A cross beam carries the conveyors between two corner posts, and its ends need a way to bolt on.

The beam is a folded channel, 108 mm high and 88 mm deep in 4 mm stainless. Its open side faces into the cell. The post offers a flat face with two 14 mm holes, one 30 mm above the beam's mid-height and one 30 mm below. Take the line through them as datum. The back of the beam's web is 37 mm from that line, toward the post's corner. The conveyors are bolted to the beam's top flange 25 mm from the line, the other way. The post's face stays flat for 47 mm toward the corner, and for 60 mm away from it.

M12 bolts go in from outside, and nobody can hold a nut behind them. One end may carry 2 kN. It gets wet. We need 100 a year.

Since no spanner reaches the inside, the threads have to be captive. A flat plate across the channel's end does it: 5 mm stainless 304, laser-cut, with two 17 mm holes for self-clinching M12 nuts. The nuts are pressed in before the plate is welded to the beam, while both sides are still open. They must be the hardened stainless kind made for stainless sheet, as ordinary ones are too soft to clinch into 304.

The plate is 92 x 124 mm. Its height leaves an 8 mm ledge above and below the channel for the weld. The flanges reach 51 mm from the bolt line, so their last 5 mm pass the plate's edge and stay unwelded; the other 83 mm of each is plenty for 2 kN. Its 46 mm half width stops 1 mm short of the post's bend, so it pulls up flat.

The load is small: 2 kN on two bolts is 1 kN each, downward. It acts 25 mm to one side of them, and that 50 N m over their 60 mm spacing adds 0.83 kN sideways. Together that makes 1.3 kN a bolt, or 15.5 MPa on an M12's 84 mm².

The part in FreeCAD (millimetres):

```python
"""Beam end plate."""

import FreeCAD as App
import Part
from FreeCAD import Vector

CLINCH_HOLE = {3: 4.2, 6: 8.8, 12: 17}
POST_T = 5
BEAM_UNDER = 426
BEAM_TOP = 534
BEAM_BOLT_Z = (450, 510)
RIGHT = Vector(1, 0, 0)


def holes(start, end, diameter, centres):
    """Cylinders along X through centres (y, z)."""
    return [Part.makeCylinder(diameter / 2, end - start, Vector(start, y, z), RIGHT) for y, z in centres]


BEAM_MIDDLE = (BEAM_TOP + BEAM_UNDER) / 2

plate = Part.makeBox(POST_T, 92, 124, Vector(0, -46, -62))
corners = [e for e in plate.Edges if e.BoundBox.YLength < 0.01 and e.BoundBox.ZLength < 0.01]
plate = plate.makeFillet(5, corners)
plate = plate.cut(holes(0, POST_T, CLINCH_HOLE[12], [(0, z - BEAM_MIDDLE) for z in BEAM_BOLT_Z]))

result = plate
Part.show(result)
```
